- Lets a lamp breathe through its back while keeping spray out; also traps a filter.
- Mates with a plastic spigot standing in a round well. Datum: the well's floor on the spigot's axis, which is level; distances outward.
- Spigot: 12.7 mm diameter, ending at 7.5 mm, with a groove 0.2 mm deep round it at 3 mm.
- Well: 22 mm across, 13.5 mm deep.
- Filter: felt disc, 12.5 mm across and 3 mm thick, lying on the spigot's end.
- The air's mouth must point down, at least 15 mm below the spigot's axis. Clear bore: 5 mm or more.
- Room: 30 mm outward from the floor.
- Pushed on by hand, with no tools. It must turn aside for bulb changes, yet stay on under vibration.
- Air inside may reach about 110 °C; outside, road spray and ozone.
- Yearly need: 150,000.

EPDM rubber stands heat, water and ozone, and can grip the spigot by stretch alone.

The socket is 11.7 mm across, so it stretches by 1 / 11.7 = 8.5 % over the spigot. A bead 0.3 mm high settles in the groove; the elbow can still be turned by hand. The 17 mm sleeve has a wall of 2.65 mm and clears the well by 2.5 mm.

The socket runs 2.8 mm past the spigot's end, which nips the 3 mm felt against a ledge. Behind the ledge the throat is 7 mm across, the narrowest point of the passage.

The leg is 11.4 mm outside and 7.6 mm inside, and reaches 27.5 mm below the spigot's axis. Its mouth is cut at 42°, with the long lip on the outer side, so the opening faces down and toward the lamp's back. The slant also enlarges it by 1 / cos 42° = 1.35. The piece is injection moulded on two cores that meet at the bend.

The part in CadQuery (millimetres):

```python
"""Upper vent elbow. The spigot's axis is the y axis and z points up; the well's floor lies at y = 1, and outward is toward -y."""

import cadquery as cq

WELL_Y = 1
SOCKET_D, SOCKET_Y, BEAD, BEAD_Y = 11.7, -9.3, 0.3, -2  # the socket's bead lies in the spigot's groove
SLEEVE_D, SLEEVE_Y = 17, -11.5
TUBE_D = 11.4
TUBE_BORE = 7.6
TUBE_Y = -18.7
LONG_LEG = 27.5
MOUTH_SLANT = 42


def round_leg(radius, leg):
    """An upright round bar with a domed top."""
    dome = radius - 0.2
    return (
        cq.Workplane("XZ", origin=(0, TUBE_Y, 0))
        .moveTo(0, -leg)
        .lineTo(radius, -leg)
        .lineTo(radius, radius - dome)
        .tangentArcPoint((-dome, dome))
        .lineTo(0, radius)
        .close()
        .revolve(360, (0, 0, 0), (0, 1, 0))
    )


def socket_core():
    """The socket with the bore that meets the leg's."""
    r, throat = SOCKET_D / 2, TUBE_BORE / 2 - 0.3
    profile = (
        cq.Sketch()
        .polygon([
            (0, TUBE_Y), (throat, TUBE_Y), (throat, SOCKET_Y), (r, SOCKET_Y),
            (r, BEAD_Y - 1), (r - BEAD, BEAD_Y), (r, BEAD_Y + 1), (r, WELL_Y), (0, WELL_Y),
            (0, TUBE_Y),
        ])
        .vertices(cq.selectors.NearestToPointSelector((r - BEAD, BEAD_Y, 0)))
        .fillet(1)
    )
    return cq.Workplane("XY").placeSketch(profile).revolve(360, (0, 0, 0), (0, 1, 0))


leg = LONG_LEG
slant = MOUTH_SLANT

r = TUBE_D / 2

# the leg, with its mouth cut on the slant
below_mouth = (
    cq.Workplane("XY", origin=(0, TUBE_Y - r - 0.1, -leg))
    .transformed(rotate=(slant, 0, 0))
    .rect(4 * leg, 4 * leg)
    .extrude(-leg)
)
tube = round_leg(r, leg).cut(below_mouth)

# the sleeve and the neck that joins it to the leg
sleeve = (
    cq.Workplane("XY")
    .moveTo(0, TUBE_Y)
    .lineTo(r - 0.15, TUBE_Y)
    .lineTo(r - 0.15, SLEEVE_Y - 0.8)
    .tangentArcPoint((0.8, 0.8))
    .lineTo(SLEEVE_D / 2 - 0.6, SLEEVE_Y)
    .tangentArcPoint((0.6, 0.6))
    .lineTo(SLEEVE_D / 2, WELL_Y)
    .lineTo(0, WELL_Y)
    .close()
    .revolve(360, (0, 0, 0), (0, 1, 0))
)

result = (
    tube.union(sleeve)
    .cut(round_leg(TUBE_BORE / 2, leg))
    .cut(socket_core())
)
```
